Rotor blade for a beginner's folding quadcopter; it will hit walls and fingers. It turns clockwise seen from above, two blades to a rotor.
- Rotor diameter 110 mm; the blade's pivot is 5.5 mm from the rotor axis.
- Pivot post 2.6 mm across, between a deck and a cap 2.6 mm apart.
- The blade must swing freely, at least 128° each way from straight out, past a centre post 3.6 mm across.
- Lift 0.26 N per blade at 7,500 rpm.
- Room, from the middle of that gap: 4 mm above, where another arm passes when folded, and 5 mm below.
- 2,000,000 a year.

Polypropylene bends and springs back where a stiffer plastic would chip, and it turns on its post without grease. The edges are blunt, about 0.7 mm thick, for the sake of fingers.

The eye is 6 mm across and 2.3 mm thick, bored 2.85 mm. I put the blade at about 0.5 g with its centre 29 mm from the axis, so it pulls 0.0005 x 0.029 x 785² = 9 N. The eye's two sides have 7.2 mm² between them, which is only 1.2 MPa. A neck 4.4 mm wide meets the centre post after 133° of swing.

The tip is 49.5 mm from the pivot. Air speed grows outward, so the pitch falls from 27° near the root to 14° at the tip. The chord is 16 mm at mid-span and 7 mm at the tip. The middle is lowered by up to 0.4 mm, which keeps the high leading edge within 3.4 mm of the eye's mid-plane. The mould's parting follows the twist.

The part in FreeCAD (millimetres):

```python
"""Clockwise blade."""

import math
import FreeCAD as App
import Part
from FreeCAD import Vector

PLAY = 0.25  # moulded running fits, on the diameter
ROTOR_D = 110
BLADE_POST_D = 2.6
BLADE_PIVOT = 5.5
BLADE_EYE_D, BLADE_EYE_H, BLADE_NECK = 6, 2.3, 4.4
BLADE_ROOT, BLADE_LAND = 7.5, 0.7  # blunt edges
BLADE_ROWS = [(4.2, 0, 2.0, 0, 0), (10.6, 25, 1.3, 0.6, 0.3), (14.8, 27, 1.0, 1.0, 0.4), (16, 24, 1.0, 1.1, 0.4), (16, 22, 0.9, 1.1, 0.3), (15, 19, 0.9, 1.0, 0.2), (12.6, 17, 0.9, 0.8, 0.1), (7, 14, 0.8, 0.3, 0)]


def polar(r, angle):
    return r * math.cos(math.radians(angle)), r * math.sin(math.radians(angle))


def spline(points):
    curve = Part.BSplineCurve()
    curve.interpolate(points)
    return curve.toShape()


def blade_section(k, hand):
    """A section of the blade, whose leading edge is high and on the side hand."""
    chord, pitch, thick, camber, drop = BLADE_ROWS[k]
    x = BLADE_ROOT + (ROTOR_D / 2 - BLADE_PIVOT - BLADE_ROOT) * k / (len(BLADE_ROWS) - 1)
    c, s = polar(1, pitch)
    land = max(BLADE_LAND / c, thick - 0.5) / 2
    at = lambda u, rise: Vector(x, hand * u * chord / 2 * c, u * chord / 2 * s + camber * (1 - u * u) + rise - drop)
    skin = lambda way: [at(u, way * (land + (thick / 2 - land) * (1 - u * u))) for u in (-1, -0.5, 0, 0.5, 1)]
    upper, lower = skin(1), skin(-1)[::-1]
    return Part.Wire([
        spline(upper),
        Part.LineSegment(upper[-1], lower[0]).toShape(),
        spline(lower),
        Part.LineSegment(lower[-1], upper[0]).toShape(),
    ])


def blade(hand):
    """A blade along +x from its pivot; hand is 1 for a rotor that turns anticlockwise, seen from above."""
    base = Vector(0, 0, -BLADE_EYE_H / 2)
    eye = Part.makeCylinder(BLADE_EYE_D / 2, BLADE_EYE_H, base)
    neck = Part.makeBox(BLADE_ROOT, BLADE_NECK, BLADE_EYE_H, base - Vector(0, BLADE_NECK / 2, 0))
    bore = Part.makeCylinder((BLADE_POST_D + PLAY) / 2, BLADE_EYE_H + 2, base - Vector(0, 0, 1))
    root = eye.fuse(neck).removeSplitter().cut(bore)
    # solid, not ruled, not closed, up to degree 8
    foil = Part.makeLoft([blade_section(k, hand) for k in range(len(BLADE_ROWS))], True, False, False, 8)
    return root.fuse(foil).removeSplitter()


result = blade(-1)
Part.show(result)
```
